- Closes the belly opening of a survey drone under its camera, and is one of the places it lands on. 2,000 a year.
- Datum: lens axis and the ground.
- Opening, 30 mm up: 176 mm long, from 88 mm behind to 88 mm ahead of the axis. It is 122 mm wide, narrowing over the last 17 mm to 100 mm at the rear, and widens downward at 1.5° a side. At each end a well 44 mm wide, open below, runs on to 110 mm from the axis and takes the tray's end with its screw.
- A 3 mm camera tray is bonded to its top, underside 17.5 mm up. Half widths: 48 mm out to 22 mm from the axis, 41 at 58, 16 at 82, 13 at 107, alike at both ends. The tray's ends are screwed to the airframe and carry the camera. Two straps hold the camera down and cross under the tray, 35 to 55 mm from the axis at both ends; there they are 1.2 mm thick and span 67.4 mm across the hatch.
- The camera's view fills up to 50 mm diameter at the tray and 65 mm at the ground.
- Landing load up to 200 N, on grass, stubble and grit. Weight counts.

The hatch must cushion landings, fill the opening and leave the view free; the tray does the carrying. Moulded foam does this in one light piece that dents instead of cracking.

- The sole is flat at ground level, 164 x 84 mm, and its edges lean outward, 20° from the vertical, up to the belly.
- The sides follow the opening's 1.5° with a 0.2 mm gap, so the hatch drops straight out.
- The tray lies in a recess 3.1 mm deep, which leaves 0.1 mm for glue and brings its top flush.
- The window is 50 mm at the tray and flares at 28° a side to 69 mm at the ground, clear of the view.
- Two cells, 35 x 74 mm, save weight, give the camera's straps room under the tray and leave a 7 mm sole. About 4,500 mm² of full-depth foam remains: 200 N / 4,500 mm² = 0.04 MPa, a light load for dense bead foam.

The model, in CadQuery:

```python
"""Camera hatch. x is forward, with the lens axis at x = -128, y = 0; z is up from the ground."""

import math
import cadquery as cq

GLUE = 0.1  # bond line
SEAM = 0.2  # gap round a hatch
DRAFT = 1.5  # foam
MID_PLY = 3
FUSELAGE = [
    (-794, 4, 113, 121, 117, 2, 2), (-790, 11.5, 106, 129, 118, 2, 2), (-779, 16, 102, 136, 119, 2.1, 2.1),
    (-750, 20, 96, 143, 119.5, 2.2, 2.2), (-700, 26, 87, 150, 118.5, 2.3, 2.4), (-600, 39.5, 67, 158.5, 114, 2.3, 2.6),
    (-500, 53.5, 46.5, 166, 109, 2.3, 2.7), (-400, 68, 28, 172.5, 104, 2.3, 2.8), (-300, 79.5, 14.5, 176.5, 100, 2.5, 3.1),
    (-200, 85, 8, 179.5, 96.5, 2.7, 3.3), (-100, 88, 7, 182, 93, 2.9, 3.3), (0, 89, 7.5, 181.5, 87, 3.05, 3.3),
    (70, 88.5, 8, 174, 79, 2.9, 3.1), (140, 83, 9, 157, 69, 2.6, 2.9), (200, 69, 12, 130.5, 59, 2.3, 2.6),
    (240, 51, 18.5, 101.5, 52.5, 2.1, 2.2), (263, 31.5, 28, 78.5, 49.5, 2, 2.1), (273, 15.5, 37.5, 62, 48.5, 2, 2),
    (276, 3, 46, 50.5, 48, 2, 2)]
CUSHION_DRAFT = 20
CAMERA_HATCH, CAMERA_SOLE, CAMERA_CELLS = [(-216, 50), (-199, 61), (-40, 61)], (-210, -46, 42), (35, 70, 37)
CELL_FLOOR = 7
PAYLOAD_Z = (20.5, 139.5)  # between them a payload of 150 x 120 x 119 goes in from below
CAMERA_X = -128
TRAY = [(22, 48), (58, 41), (82, 16), (107, 13)]
TRAY_R = 6
TRAY_Z = PAYLOAD_Z[0] - MID_PLY
WINDOW_D = 50
WINDOW_FLARE = 28


def tan(degrees):
    return math.tan(math.radians(degrees))


def polar(r, degrees):
    return r * math.cos(math.radians(degrees)), r * math.sin(math.radians(degrees))


def centred(rear, front, half):
    return [(rear, -half), (front, -half), (front, half), (rear, half)]


def mirrored(half):
    return half + [(x, -y) for x, y in half[::-1]]


def outline(points, r, grow, z):
    """A polygon at height z, moved outward by grow, with its corners rounded."""
    p = [cq.Vector(x, y, z) for x, y in points]
    if sum(a.cross(b).z for a, b in zip(p, p[1:] + p[:1])) < 0:
        p.reverse()
    out = [(b - a).normalized().cross(cq.Vector(0, 0, 1)) for a, b in zip(p, p[1:] + p[:1])]
    wire = cq.Wire.makePolygon(
        [q + (out[k - 1] + out[k]) * (grow / (1 + out[k - 1].dot(out[k]))) for k, q in enumerate(p)], close=True)
    return wire.fillet2D(r, wire.Vertices())


def pocket(points, r, floor, mouth, draft=DRAFT, grow=0.0):
    """A prism along z that has the outline at its floor and widens toward its mouth."""
    ends = [outline(points, r + grow, grow + tan(draft) * abs(z - floor), z) for z in sorted((floor, mouth))]
    return cq.Workplane(obj=cq.Solid.makeLoft(ends, True))


def faired(rows, count):
    """The rows with count - 1 more between each two, on smooth curves."""
    steps = [math.dist(a[:3], b[:3]) for a, b in zip(rows, rows[1:])]
    rates = [[(v - u) / h for u, v in zip(a, b)] for a, b, h in zip(rows, rows[1:], steps)]
    slopes = [[(p * k + q * h) / (h + k) for p, q in zip(a, b)] for a, b, h, k in zip(rates, rates[1:], steps, steps[1:])]
    slopes = [[2 * p - q for p, q in zip(rates[0], slopes[0])], *slopes, [2 * p - q for p, q in zip(rates[-1], slopes[-1])]]
    return [tuple(a + (b - a) * t * t * (3 - 2 * t) + h * t * (1 - t) * (p * (1 - t) - q * t) for a, b, p, q in zip(rows[k], rows[k + 1], slopes[k], slopes[k + 1]))
            for k, h in enumerate(steps) for t in (i / count for i in range(count))] + [rows[-1]]


def ring(row, count=32):
    """A body's section: two half superellipses that meet at the widest line."""
    x, half, low, top, mid, above, below = row
    points = []
    for k in range(count):
        c, s = polar(1, 200 + 360 * k / count - 200 % (360 / count))
        high, n = (top - mid, above) if s > 0 else (mid - low, below)
        r = (abs(c) ** n + abs(s) ** n) ** (-1 / n)
        points.append(cq.Vector(x, half * r * c, mid + high * r * s))
    return cq.Wire.assembleEdges([cq.Edge.makeSpline(points, periodic=True, parameters=list(range(count + 1)))])


def fuselage_skin():
    return cq.Workplane(obj=cq.Solid.makeLoft([ring(row) for row in faired(FUSELAGE, 4)]))


def camera_hatch_block(top, grow=0.0):
    return pocket(mirrored(CAMERA_HATCH), 5, top, -20, DRAFT, grow - (top - 30) * tan(DRAFT))


def tray_plan():
    return mirrored([(-x, half) for x, half in TRAY[::-1]] + TRAY)


def camera_hatch():
    """The belly under the camera, with its sole; the tray lies in its top."""
    skin = fuselage_skin().union(pocket(centred(*CAMERA_SOLE), 20, 0, 16, CUSHION_DRAFT))
    tray = pocket(tray_plan(), TRAY_R, TRAY_Z - GLUE, 30, grow=GLUE).translate((CAMERA_X, 0, 0))
    cell = pocket(centred(*CAMERA_CELLS), 2, CELL_FLOOR, 30)
    window = cq.Workplane(obj=cq.Solid.makeCone(
        WINDOW_D / 2, WINDOW_D / 2 + (TRAY_Z + 1) * tan(WINDOW_FLARE), TRAY_Z + 1,
        cq.Vector(CAMERA_X, 0, TRAY_Z), cq.Vector(0, 0, -1)))
    return (
        skin.intersect(camera_hatch_block(PAYLOAD_Z[0], -SEAM))
        .cut(tray)
        .cut(cell.rotate((0, 0, 0), (0, 0, 1), 180).translate((CAMERA_X, 0, 0)))
        .cut(cell.translate((CAMERA_X, 0, 0)))
        .cut(window)
    )


result = camera_hatch()
```
